Two angular-contact bearings, 25 × 47 × 12 mm, carry the tool flange of a robot and must run without play. This ring sits on the shaft between their inner rings.

- Shaft: 25 mm.
- The outer rings are held 12.00 mm apart by a spacer whose bore is 41 mm.
- Each inner ring's side face reaches from 25 to 32 mm in diameter.
- An M6 screw clamps the inner rings together with about 15 kN; this ring carries all of it.
- Tightening that screw fully must give the right preload with no adjusting.
- It turns with the shaft, in oil. One per robot, 1,000 robots a year.

Length is the function here. The ring is 11.99 mm long, 0.01 less than the outer spacer, so full tightening draws the inner rings at least that much closer and preloads the pair. No fitter has to judge a torque.

Only grinding holds a hundredth, so the ring is turned from C45 tube and both faces are ground to length.

The outside is 30 mm, inside the 32 mm edge of the bearing rings and well clear of the spacer. With 0.5 mm chamfers each face keeps about 125 mm², so 15 kN presses with roughly 120 MPa, which C45 bears unhardened. The bore is 25.12 mm. It slides on freely, since the faces and not the bore do the work.

The part in build123d (millimetres):

```python
"""Flange sleeve."""

import math
from collections import namedtuple
from build123d import *

X = Vector(1, 0, 0)
Z = Vector(0, 0, 1)
Tapped = namedtuple("Tapped", "name spots way d depth through pitch", defaults=[False, None])
Bore = namedtuple("Bore", "name at way d depth cored fit above", defaults=[0, 0, False, 4])
Flat = namedtuple("Flat", "name at way w h above", defaults=[4])
Groove = namedtuple("Groove", "name at way d width depth")
Track = namedtuple("Track", "name at way corners margin width depth")
Ring = namedtuple("Ring", "bore d width")


def polar(radius, angle, about=(0, 0)):
    return about[0] + radius * math.cos(math.radians(angle)), about[1] + radius * math.sin(math.radians(angle))


def corners_of(w, h, about=(0, 0)):
    return [(about[0] + u * w / 2, about[1] + v * h / 2) for u, v in ((1, 1), (-1, 1), (-1, -1), (1, -1))]


def across(axis, level=0):
    """The sketch plane square to an axis: (y, z) across X, (x, z) across Y, (x, y) across Z."""
    return Plane.YZ.offset(level) if axis.X else Plane.XZ.offset(-level) if axis.Y else Plane.XY.offset(level)


def steps(start, *rows):
    """Corners (radius, z) of a stepped round; each row is a diameter and the z at which it ends."""
    ends = [start, *(z for _, z in rows)]
    return [(d / 2, z) for (d, _), a, b in zip(rows, ends, ends[1:]) for z in (a, b)]


def turned(outside, inside=None, lead=0.5):
    """The half section of a turned piece, with a lead-in chamfer on each square outer edge."""
    loop = outside + (inside or [(0, outside[0][1]), (0, outside[-1][1])])[::-1]
    section = []
    for before, here, after in zip(loop[-1:] + loop, loop, loop[1:] + loop[:1]):
        a, b = Vector(here) - Vector(before), Vector(after) - Vector(here)
        size = min(lead, a.length / 3, b.length / 3)
        if here[0] and a.normalized().cross(b.normalized()).Z > 0.999 and size > 0.25:
            section += [tuple(Vector(here) + way.normalized() * size)[:2] for way in (-a, b)]
        else:
            section.append(here)
    return section


def tip(gear):
    return gear.module * (gear.teeth + 2 + 2 * gear.shift)


def thinning(gear):
    return round(gear.module * (BACKLASH + QUENCH_GROWTH * gear.teeth), 2)


SLIP = 0.12
SNUG = 0.01
BACKLASH, QUENCH_GROWTH = 0.02, 0.0004  # off each gear's teeth: of its module, and of its pitch diameter
PITCH = {3: 0.5, 4: 0.7, 5: 0.8, 6: 1, 8: 1.25, 10: 1.5, 12: 1.75, 16: 2}
BEARINGS = {"6000": Ring(10, 26, 8), "6004": Ring(20, 42, 12), "6202": Ring(15, 35, 11), "6800": Ring(10, 19, 5),
            "6902": Ring(15, 28, 7), "NKIA5902": Ring(15, 28, 18), "7005": Ring(25, 47, 12), "71808": Ring(40, 52, 7),
            "30202": Ring(15, 35, 11.75), "32916": Ring(80, 110, 20)}
BEVEL_ADDENDUM, BEVEL_DEDENDUM, BEVEL_PLAY = 0.8, 1, 0.05
FLANGE_BEARING = BEARINGS["7005"]
KEY_SEAT = 0.6  # of the key's height, in the shaft
FLANGE_BEARINGS = (24, 60 - FLANGE_BEARING.width)
FLANGE_SPAN = (FLANGE_BEARINGS[0] + FLANGE_BEARING.width, FLANGE_BEARINGS[1])
FLANGE_SLEEVE = turned(steps(FLANGE_SPAN[0], (30, FLANGE_SPAN[1] - SNUG)), steps(FLANGE_SPAN[0], (FLANGE_BEARING.bore + SLIP, FLANGE_SPAN[1] - SNUG)))


def facing(at, way, turn=0):
    """A place at a point, with its z along way; turn counts as angles do in across()."""
    sheet = across(way)
    u, v = polar(1, turn)
    return Plane(at, x_dir=sheet.x_dir * u + sheet.y_dir * v, z_dir=way).location


def outline(corners):
    """A polygon; a third number rounds that corner."""
    with BuildSketch() as sketch:
        Polygon(*[c[:2] for c in corners], align=None)
        for c in corners:
            if len(c) > 2:
                fillet(sketch.vertices().sort_by_distance((*c[:2], 0))[0], c[2])
    return sketch.sketch


def oblong(w, h, r=0, at=(0, 0), turn=0):
    with BuildSketch() as sketch:
        with Locations(at):
            RectangleRounded(w, h, r, turn) if r else Rectangle(w, h, turn)
    return sketch.sketch


def pad(sketch, axis, start, end, mode=Mode.ADD, draft=0):
    """Extrudes a sketch along an axis of the piece, from one level to another."""
    sheet = across(axis, start)
    extrude(sheet * sketch, amount=(end - start) * sheet.z_dir.dot(axis), taper=draft, mode=mode)


def pocket(sketch, axis, start, end):
    pad(sketch, axis, start, end, Mode.SUBTRACT)


def spun(section):
    """A half section (radius, z) revolved about Z."""
    with BuildPart() as solid:
        revolve(Plane.XZ * outline(section), Axis.Z)
    return solid.part


def pitch_of(hole):
    return hole.pitch or PITCH[hole.d]


def ream_drill(cut):
    """Diameter and depth of the hole before reaming."""
    return (cut.d - 0.2, cut.depth + 1) if cut.d <= 13 else (cut.d - 0.5, cut.depth + 0.5)


def tap_drill(hole):
    """Diameter and full depth of the hole under a thread."""
    return round(hole.d - pitch_of(hole) + 0.01, 1), hole.depth + (0 if hole.through else 2 * pitch_of(hole))


def corner_of(flat):
    return min(10.5, min(flat.w, flat.h) / 2 - 0.5)


def track_line(track, aside=0):
    return outline(track.corners).wire().offset_2d(track.margin + aside)


def cutter(cut):
    """What one machined feature takes away, with its mouth at the origin."""
    if isinstance(cut, Flat):
        with BuildPart() as room:
            pad(oblong(cut.w, cut.h, corner_of(cut)), Z, 0, cut.above)
        return room.part
    if isinstance(cut, Track):
        return Solid.extrude(Face(track_line(cut, cut.width / 2), [track_line(cut, -cut.width / 2)]), Z * -cut.depth)
    r = cut.d / 2
    if isinstance(cut, Groove):
        return spun(corners_of(cut.width, 2 * cut.depth, (r, 0)))
    if isinstance(cut, Bore):
        mouth = [(r + 0.5, cut.above), (r + 0.5, 0), (r, -0.5)][not cut.above:] if cut.fit else [(r, cut.above)]
        return spun([(0, cut.above), *mouth, (r, -cut.depth), (0, -cut.depth)])
    point = math.tan(math.radians(31))
    if isinstance(cut, Tapped) and not cut.through:
        core, depth = tap_drill(cut)
        floor = [(r, -cut.depth), (core / 2, -cut.depth), (core / 2, -depth), (0, -depth - point * core / 2)]
    elif isinstance(cut, Tapped) or cut.kind == "through":
        floor = [(r, -cut.depth - 0.5), (0, -cut.depth - 0.5)]
    elif cut.kind == "sunk":
        return spun([(0, 0.5), (cut.d + 1, 0.5), (r, -r - 0.5), (r, -cut.depth - 0.5), (0, -cut.depth - 0.5)])
    elif cut.kind == "reamed":
        core, depth = ream_drill(cut)
        floor = [(r, -cut.depth), (core / 2, -cut.depth), (core / 2, -depth), (0, -depth - point * core / 2)]
    else:
        floor = [(r, -cut.depth), (0, -cut.depth - point * r * (cut.kind != "flat"))]
    return spun([(0, 0.5), (r, 0.5), *floor])


def machine(*cuts):
    """Cuts faces, seats and holes in the piece that is being built."""
    faces = [facing(cut.at, cut.way) * cutter(cut) for cut in cuts if hasattr(cut, "at")]
    holes = [facing(at, cut.way) * tool for cut in cuts if hasattr(cut, "spots") for tool in [cutter(cut)] for at in cut.spots]
    for tools in filter(None, (faces, holes)):
        add(tools, mode=Mode.SUBTRACT)


def flank(module, teeth, shift, play, root, top):
    """Points (radius, half the tooth's angle) up an involute flank of 20 degrees."""
    involute = lambda angle: math.tan(angle) - angle
    pressure = math.radians(20)
    base = module * teeth / 2 * math.cos(pressure)
    half = (math.pi / 2 + 2 * shift * math.tan(pressure) - play / module) / teeth + involute(pressure)
    foot = max(base, root)
    radii = [root] * (base > root + 0.02) + [foot, 0.6 * foot + 0.4 * top, top]
    return [(r, half - involute(math.acos(min(base / r, 1)))) for r in radii]


def gap_wire(left, right):
    """The outline of a tooth gap from its two flanks, root first."""
    edges = [Edge.make_three_point_arc(*side[-3:]) for side in (left, right)]
    edges += [Edge.make_line(*side[:2]) for side in (left, right) if len(side) > 3]
    peak = (left[-1] + right[-1]) * 0.7 - (left[0] + right[0]) * 0.2
    return Wire.combine(edges + [Edge.make_line(left[0], right[0]), Edge.make_line(left[-1], peak), Edge.make_line(peak, right[-1])])[0]


def tooth_gaps(gear):
    """All gaps of a spur gear that has a tooth on +X."""
    points = flank(gear.module, gear.teeth, gear.shift, thinning(gear), tip(gear) / 2 - 2.25 * gear.module, tip(gear) / 2 + 0.2 * gear.module)
    sides = [[Vector(polar(r, side * (180 / gear.teeth - math.degrees(half)))) for r, half in points] for side in (1, -1)]
    with BuildSketch() as sketch:
        with PolarLocations(0, gear.teeth, 180 / gear.teeth):
            add(Face(gap_wire(*sides)))
    return sketch.sketch


def bevel_flanks(gear):
    """Both flanks of the gap on +X at the outer cone distance, with the apex at the origin."""
    angle, cone = math.atan2(gear.teeth, gear.mate), gear.module * math.hypot(gear.teeth, gear.mate) / 2
    teeth = gear.teeth / math.cos(angle)
    pitch, ray = gear.module * teeth / 2, Vector(math.sin(angle), 0, math.cos(angle))
    points = flank(gear.module, teeth, gear.shift, BEVEL_PLAY / 2, pitch + gear.module * (gear.shift - BEVEL_DEDENDUM), pitch + gear.module * (gear.shift + BEVEL_ADDENDUM + 0.25))
    sides = [[Vector(*polar(r * math.cos(angle), side * math.degrees(math.pi / teeth - half) / math.cos(angle)), cone * math.cos(angle) - (r - pitch) * math.sin(angle))
              for r, half in points] for side in (1, -1)]
    return [[p * (cone / p.dot(ray)) for p in side] for side in sides]


def bevel_gaps(gear):
    """All gaps of a bevel gear. They shrink toward the apex along a spiral of even angle."""
    near, far = 0.55 if gear.teeth == gear.mate else 0.74, 1.04
    wind = math.tan(math.radians(gear.spiral)) * math.hypot(gear.teeth, gear.mate) / gear.teeth
    sizes = [near + (far - near) * k / 6 for k in range(7)]
    gap = Solid.make_loft([Rot(0, 0, math.degrees(wind * math.log(size))) * gap_wire(*[[p * size for p in side] for side in bevel_flanks(gear)]) for size in sizes])
    return [Rot(0, 0, (k + 0.5) * 360 / gear.teeth) * gap for k in range(gear.teeth)]


def keyway_top(key):
    return key.shaft / 2 + (1 - KEY_SEAT) * key.width + 0.1


def keyway(key, section, end=None):
    pocket(oblong(keyway_top(key), key.width, 0, (keyway_top(key) / 2, 0)), Z, min(z for _, z in section), end or max(z for _, z in section))


def key_shape(key, at):
    with BuildSketch() as sketch:
        with Locations((0, at)):
            SlotOverall(key.length, key.width, rotation=90)
    return sketch.sketch


def key_floor(key):
    return key.shaft / 2 - KEY_SEAT * key.width


def round_piece(section, *cuts, gear=None, bevel=None, hub_key=None, keyway_end=None, shaft_key=None):
    with BuildPart() as piece:
        revolve(Plane.XZ * outline(section), Axis.Z)
        machine(*cuts)
        if hub_key:
            keyway(hub_key, section, keyway_end)
        if shaft_key:
            pocket(key_shape(shaft_key, shaft_key.at), X, key_floor(shaft_key), shaft_key.shaft)
        if gear:
            pocket(tooth_gaps(gear), Z, gear.start, gear.end)
        if bevel:
            add(bevel_gaps(bevel), mode=Mode.SUBTRACT)
    return piece.part


result = round_piece(FLANGE_SLEEVE)
```
